Two coil sides, of different phases in a third of the slots, lie one above the other in each slot of a motor's stator, and this piece keeps them apart at up to 330 V and 130 °C. Distances are from the motor's axis: the outer side fills the slot from 67.5 mm outward, the inner one from 66.5 mm inward, and the lined slot is 7.8 mm wide at 67 mm and grows by 0.175 mm for each millimetre outward. The core is 136 mm long, and the coils run on straight for 5 mm beyond each end; the piece is slid in endways once the outer side is laid, and 108,000 are used a year. In the coil ends a band of 0.25 mm phase paper parts the layers, from 66.71 to 66.96 mm; it starts 3 mm beyond the core, and so shares the gap with the piece's last 2 mm.

A flat strip would fit in the 1 mm between the layers, but a loose wire could slip past its edge. So I make a shallow channel that caps the outer coil side: a 0.5 mm web, about 7.7 mm wide, with two legs that reach down between wires and liner. The legs end 2.5 mm from the web's top, and they spread with the slot's flanks so that they lie flat.

The material is PPSU, which bears 180 °C. The section is constant, so it is extruded and cut to length. It runs 146 mm, the core plus 5 mm at each end, and so parts the coil sides as far as they stay straight. Clearance to the liner is 0.02 mm, which varnish fills.

The model, in FreeCAD:

```python
"""Slot separator. Caps the lower coil side, and so parts the two phases that share a slot."""

import math
import FreeCAD as App
import Part
from FreeCAD import Vector

CORE_L = 136
SLOTS = 36
TOOTH_W = 2.9
SLOT_PITCH = 360 / SLOTS
LINER_T = 0.5
VARNISH = 0.02
LAYER_R, LAYER_GAP, SEPARATOR_LEG = 67, 1, 2.5  # room between the layers for separator and phase paper
COIL_STRAIGHT = 5


def outline(points):
    """A closed outline."""
    corners = [Vector(p[0], p[1], 0) for p in points]
    return Part.Face(Part.makePolygon(corners + corners[:1]))


def slot_half(x, inset=0):
    """Half the width of the slot on +x, between teeth with parallel flanks."""
    flank = math.radians(SLOT_PITCH / 2)
    return x * math.tan(flank) - (TOOTH_W / 2 + inset) / math.cos(flank)


SEPARATOR_L = CORE_L + 2 * COIL_STRAIGHT
SEPARATOR_TOP = LAYER_R + LAYER_GAP / 2 - VARNISH - LINER_T


def separator_side(depth):
    """Half of the separator's section, from its leg's end to the web."""
    top, end, inset = SEPARATOR_TOP + depth, SEPARATOR_TOP + SEPARATOR_LEG, LINER_T + 2 * VARNISH + depth
    return [(end, slot_half(end, inset)), (top, slot_half(top, inset), LINER_T + 0.1 - depth)]


half = separator_side
length = SEPARATOR_L

side = half(0)[::-1] + half(LINER_T)
points = [(x, -y, *corner) for x, y, *corner in side[::-1]] + side
profile = outline(points).extrude(Vector(0, 0, length))

# A point's third entry is the radius that rounds its corner
for x, y, radius in [p for p in points if len(p) > 2]:
    middle = Vector(x, y, length / 2)
    edges = [e for e in profile.Edges if e.CenterOfMass.distanceToPoint(middle) < 1e-3]
    profile = profile.makeFillet(radius, edges)

result = profile
Part.show(result)
```
